A towed tennis ball machine weighs some 34 kg when full and rolls on two wheels over courts, gravel and kerbs; this is the wheel without its tyre, and 6,000 are needed a year. Measured from the wheel's middle plane, a fixed 12 mm steel axle runs through it, a collar 17.8 mm across stops it 14.1 mm inboard, and an 18 mm washer stops it 14.6 mm outboard. The rubber tyre has a free bore of 152 mm, a seat 39 mm wide and a groove 1 mm deep and 3.6 mm wide in the middle, and is to be stretched to 156 mm; a wheel bears 170 N when towed and 330 N when the machine lands on one side.

The load is small enough for polypropylene to run straight on the axle. The bore is narrowest in the middle, so a new wheel bears on only some 8 mm of its length there: 330 N over 12 x 8 mm is 3.4 MPa on average, and polypropylene yields at about 30. As the bore beds in, this falls toward the 1 MPa of the full 28 mm. So there is no bearing to buy, and the whole centre is one moulding.

The mould has two like halves that part at the middle plane. Each brings its own core pin, so the bore is 12.24 mm in the middle and opens to 12.6 at the ends. The hub is 28 mm long, which leaves 0.7 mm of end play between collar and washer.

A closed web of 3 mm joins hub and rim. Ten ribs on each side stiffen it against kerbs; they taper from 2.4 mm at the web to 1.8 at their edges, so they draw. The rim is 156 mm across, 39 wide and about 3 thick. A bead 1 mm high runs round its middle and sits in the tyre's groove, so the tyre can't walk off sideways.

The model, in FreeCAD:

```python
"""Wheel centre."""

import math
import FreeCAD as App
import Part
from FreeCAD import Vector

WALL = 3
AXLE_D = 12
RIM_R = 78
RIM_W = 39
HUB_W = 28
SPOKES = 10


def tan(degrees):
    return math.tan(math.radians(degrees))


def revolved(points):
    """A round piece from its half section (r, z)."""
    corners = [Vector(r, 0, z) for r, z in points]
    section = Part.Face(Part.makePolygon(corners + corners[:1]))
    return section.revolve(Vector(0, 0, 0), Vector(0, 0, 1), 360)


rim, hub, lean = RIM_W / 2, HUB_W / 2, RIM_W / 2 * tan(1)
half = [(10, 1.5), (10 - lean, hub), (AXLE_D / 2 + 0.3, hub), (AXLE_D / 2 + 0.12, 0), (RIM_R + 1, 0), (RIM_R + 1, 0.8), (RIM_R, 1.8), (RIM_R - lean, rim), (RIM_R - WALL, rim), (RIM_R - WALL - lean, 1.5)]

sections = []
for r, high in ((8.5, hub - 1), (RIM_R - 2, rim - 1)):
    corners = [Vector(r, -1.2, 0), Vector(r, 1.2, 0), Vector(r, 0.9, high), Vector(r, -0.9, high)]
    sections.append(Part.makePolygon(corners + corners[:1]))
spoke = Part.makeLoft(sections, True, True)

spokes = [spoke.rotated(Vector(0, 0, 0), Vector(0, 0, 1), k * 360 / SPOKES) for k in range(SPOKES)]
centre = revolved(half).multiFuse(spokes).removeSplitter()
centre = centre.fuse(centre.mirror(Vector(0, 0, 0), Vector(0, 0, 1))).removeSplitter()

result = centre
Part.show(result)
```
